The rear cap of a robot's elbow must close tightly on its housing, for clean rooms and oily shops.

Datum: the elbow axis; y across, z up, both faces flat.

- Shared rim: from z = −46 to 90, and ±51.5 mm wide at z = 21. The quarters between are superellipses with exponent 3.5 below and 2.5 above.
- An ear at the top follows 6.5 mm rounds about (±13, 86).
- The housing's land is 9 mm wide. The cap's face is 5 to 6 mm wide at the sides and bottom, and wider at the top.
- Four M4 screws at (±13, 86) and (±33, −34).
- The faces close to 0.8 mm apart.
- It should survive the cap being taken off for service.
- 800 a year.

Flat faces and a fixed gap suit a gasket cut from sheet. NBR resists oil, and a steel-rule die is cheap enough for 800 a year. At 1 mm thick, the rubber is squeezed by a fifth when the gap closes to 0.8 mm.

The outside follows the rim and the ear. The opening is set in 7 mm, so the frame covers the cap's face at the sides and bottom, and stays 2 mm back from the inner edge of the land, where it could otherwise bulge into the housing.

The lower screws stand partly inside that frame, and the upper ones close to its edge. Each 4.5 mm hole therefore has an eye with 3.3 mm of rubber round it, cut off where it would pass the rim. The eyes also hold the gasket in place while the cap is offered up.

CAD program (CadQuery, mm):

```python
"""Cap gasket, laid flat: x and y here are the brief's y and z, from the same elbow axis, and the thickness runs along z."""

import cadquery as cq

GASKET = 1
CLEAR = {3: 3.4, 4: 4.5, 5: 5.5, 6: 6.6, 8: 9}
CAP_RIM = (-46, 90, 51.5, 3.5, 2.5, 21)
ELBOW_LAND = 9
CAP_SCREWS = [(-13, 86), (13, 86), (-33, -34), (33, -34)]


def oval(low, high, half, full_low, full_high, widest, inset=0):
    """Four quarter curves from low to high along y; fullness 2 is an ellipse, 4 nearly square."""
    low, high, half = low + inset, high - inset, half - inset
    edges = []
    for tip, full, way, forward in ((low, full_low, 1, 1), (high, full_high, 1, -1), (high, full_high, -1, 1), (low, full_low, -1, -1)):
        handle = (8 * 2 ** (-1 / full) - 4) / 3
        poles = [(0, tip), (way * handle * half, tip), (way * half, widest + handle * (tip - widest)), (way * half, widest)]
        edges.append(cq.Edge.makeBezier([cq.Vector(x, y, 0) for x, y in poles[::forward]]))
    return cq.Wire.assembleEdges(edges)


def gasket(outline, opening, screws, m):
    """A rubber frame with an eye round each screw."""
    frame = (
        outline.face(opening, mode="s")
        .push(screws)
        .circle(CLEAR[m] / 2 + 3.3)
        .circle(CLEAR[m] / 2, mode="s")
        .reset()
        .clean()
    )
    return cq.Workplane("XY").placeSketch(frame).extrude(GASKET)


# the rim, with an ear round the two upper screws
outline = cq.Sketch().face(oval(*CAP_RIM)).push([(0, 86)]).slot(26, 13).reset().clean()
opening = oval(*CAP_RIM, inset=ELBOW_LAND - 2)

result = gasket(outline, opening, CAP_SCREWS, 4)
```
